On the output shaft of a conveyor gear motor, a helical wheel must stand 32 mm behind a sealed ball bearing and pass its thrust to the bearing's inner ring. Measured from the ring's rear face, the shaft is 39.95 mm across up to 31.5 mm, and the wheel's hub, of 38 mm bore and 56 mm outside, begins at 32 mm; the inner ring's face reaches from 40 to 56 mm across, with the bearing's seal outside it. The wheel gives 400 Nm at a pitch radius of 66 mm with a 15 degree helix, everything turns together in splashed oil, and 10,000 units are built a year.

This is a plain ring that carries thrust, so I part it from mild steel tube and turn it to size. It is 32 mm long, with a 40 mm bore that slides over the 39.95 mm shaft.

The thrust is 400 / 0.066 x tan 15° = 1.6 kN. The outside is 49 mm, and 0.5 mm chamfers on all edges leave end faces from 41 to 48 mm across, or 489 mm². The pressure there is 1,620 / 489 = 3.3 MPa, so S235 needs no hardening.

The outside also ends 3.5 mm short of the inner ring's edge, so the spacer cannot touch the bearing's seal. The two end faces must be parallel, or the thrust would press on one side of the bearing's ring. The oil protects the steel, so it stays uncoated.

The part in CadQuery (millimetres):

```python
"""Output spacer."""

import cadquery as cq

INPUT_WHEEL = dict(module=1, teeth=87, helix=-17, shift=-0.3, y=167, width=12)
MIDDLE_WHEEL = dict(module=1, teeth=91, helix=19.5, shift=-0.3, y=147, width=16)
OUTPUT_WHEEL = dict(module=1.5, teeth=85, helix=-15, shift=-0.3, y=85, width=40)  # 990 MPa on the flanks at 400 Nm and 1250 with load factors, where unground ones bear 1300
REAR_SEATS = 182
OUTPUT_SEAT = 24
INNER_SEAT = 127
MIDDLE_SEAT = 130
WHEELS = {"output": (OUTPUT_WHEEL, 38, 10, 56, 79, INNER_SEAT, 14), "middle": (MIDDLE_WHEEL, 19, 6, 32, MIDDLE_SEAT + 14, 166, 8), "input": (INPUT_WHEEL, 16, 5, 27, 165, REAR_SEATS, 6)}
SPACERS = {"output": (40, 49, WHEELS["output"][4] - OUTPUT_SEAT - 23), "slow": (18, 22.5, REAR_SEATS - WHEELS["middle"][5])}  # bore, outside, length
SPACER_EDGE = 0.5


def tube(inner, outer, length):
    return cq.Workplane("XY").circle(outer / 2).circle(inner / 2).extrude(length)


name = "output"

ring = tube(*SPACERS[name]).edges("%CIRCLE").chamfer(SPACER_EDGE)

result = ring
```
